The quadcopter lands on this part and hits things with it: one under each motor, as a foot and as a bumper round the arm's tip. 4,000 a year, outdoors.

Datum is the motor axis at the arm's underside, u outward. The arm is 2.5 mm thick. Its half width is 6.1 mm at u = 2.4, 5.5 at 6.2 and 1.9 at the end, u = 11.4; those corners have radii of 1.5, 3 and 1.5 mm. M2 button screws come up from below at (±3.18, ±3.18) into threads 2 mm deep on top of the arm; heads are 3.5 by 1.1 mm. On the motor axis the arm has a 5 mm hole, which needs a vent through the part. The two screws at (3.18, 3.18) and (-3.18, -3.18) must bear on the arm itself, so the motor can't work loose. The motor's turning bell, 16 mm across, starts 4.2 mm above the arm. An antenna tie under the tail hangs 1.8 mm below the arms and shouldn't carry weight. Dealers must be able to swap the part with a hex key.

A foot that takes crashes should give and spring back, so it is TPU, and at 4,000 a year a mould pays.

The foot is 2.3 mm thick, which keeps the antenna tie 0.5 mm off the ground. A foot of 1.8 mm only comes level with the tie: the gap is nil, so the tie takes weight as soon as the TPU gives. Two diagonal screws pass through 3.7 mm bores and bear on the arm. The other two hold the guard: under their heads 0.7 mm of TPU is squeezed to 0.5, so an M2×5 screw passes 0.5 + 2.5 mm and fills the 2 mm thread. The heads stay 0.7 mm clear of the ground.

Round the tip runs a wall about 1.1 mm thick with 0.1 mm of play. It rises 1.1 mm above the arm, enough to cover the edge, and leaves 3.1 mm below the bell. Inboard of the tip the pocket is open, so the guard drops off downward once its two screws are out. The walls have 1° of draft, and the bottom edge is bevelled; the mould parts at the top of that bevel.

The model, in build123d:

```python
"""Arm guard. Foot under the motor, with a wall round the arm's tip.

x is u; z = 0 is the foot's underside, on the motor axis, and the arm's underside is at z = FOOT_H.
"""

from math import cos, hypot, radians, sin
from build123d import *

SCREW_HOLE = 2.2
FOOT_H = 2.3  # the antenna tie hangs 1.8 below the arm and stays clear of the ground
ARM_W = 5.5
MOTOR_PCD = 9
PAD = [(-9.5, ARM_W / 2, 3), (-5, 6, 2), (-1.6, 6, 1.5), (0.2, 5.1, 1.2), (2.4, 6.1, 1.5), (6.2, 5.5, 3), (11.4, 1.9, 1.5)]  # along, across, radius
GUARD_H, GUARD_WALL, GUARD_PLAY, GUARD_BEVEL, GUARD_FROM, GUARD_HEEL, DRAFT = 5.9, 1.2, 0.1, 0.7, 2.6, -6, 1
GUARD_FLOOR = 0.7
GUARD_BORE = 3.7
GUARD_VENT = 3.2
MIN_Z = (Align.CENTER, Align.CENTER, Align.MIN)


def outline(corners):
    """A polygon through (x, y, radius), rounded at each corner that has a radius."""
    with BuildSketch() as sketch:
        Polygon(*[c[:2] for c in corners], align=None)
        for radius in sorted({r for _, _, r in corners if r}):
            vertices = sketch.vertices()
            fillet([min(vertices, key=lambda v: hypot(v.X - x, v.Y - y)) for x, y, r in corners if r == radius], radius)
    return sketch.sketch


MOTOR_HOLES = [(MOTOR_PCD / 2 * cos(radians(a)), MOTOR_PCD / 2 * sin(radians(a))) for a in (45, 135, 225, 315)]
CLAMP_HOLES, GUARD_HOLES = MOTOR_HOLES[0::2], MOTOR_HOLES[1::2]  # one pair of screws bears on the arm itself, the other takes the guard too


def guard_outline():
    wall = GUARD_PLAY + GUARD_WALL
    half = [(GUARD_HEEL, 2.2, 1), (GUARD_HEEL + 0.4, PAD[1][1], 2.2), *PAD[2:4], (GUARD_FROM - 0.6, PAD[4][1], 0.8), (GUARD_FROM, PAD[4][1] + wall, 0.8),
            (PAD[5][0] + 0.5, PAD[5][1] + wall - 0.1, 4), (PAD[6][0] + wall, PAD[6][1] + 0.7, 2.5)]
    return outline([(u, -v, r) for u, v, r in half] + half[::-1])


def tapered(sketch, z, height, angle):
    """The sketch at z, drawn up or down by height; it narrows by angle."""
    with BuildPart() as prism:
        extrude(sketch.moved(Pos(0, 0, z)), amount=height)
        draft(prism.faces().filter_by(Axis.Z, reverse=True), Plane((0, 0, z), z_dir=(0, 0, height)), angle)
    return prism.part


def guard_pocket():
    """The room for the arm's tip, open toward the arm."""
    half = [(GUARD_HEEL - 2, 10, 0), (GUARD_FROM + 0.3, 10, 0), (GUARD_FROM + 0.3, PAD[4][1] + GUARD_PLAY, 0),
            (PAD[5][0], PAD[5][1] + GUARD_PLAY, 3), (PAD[6][0] + GUARD_PLAY, PAD[6][1] + GUARD_PLAY, 1.5)]
    return tapered(outline([(u, -v, r) for u, v, r in half] + half[::-1]), FOOT_H, GUARD_H, -DRAFT)


with BuildPart() as guard:
    add(tapered(guard_outline(), GUARD_BEVEL, GUARD_H - GUARD_BEVEL, DRAFT))
    add(tapered(guard_outline(), GUARD_BEVEL, -GUARD_BEVEL, 25))
    add(guard_pocket(), mode=Mode.SUBTRACT)
    Cylinder(GUARD_VENT / 2, FOOT_H, align=MIN_Z, mode=Mode.SUBTRACT)
    with Locations(*CLAMP_HOLES):
        Cylinder(GUARD_BORE / 2, FOOT_H, align=MIN_Z, mode=Mode.SUBTRACT)
    with Locations(*GUARD_HOLES):
        Cylinder(SCREW_HOLE / 2, FOOT_H, align=MIN_Z, mode=Mode.SUBTRACT)
        Cylinder(GUARD_BORE / 2, FOOT_H - GUARD_FLOOR, align=MIN_Z, mode=Mode.SUBTRACT)

result = guard.part
```
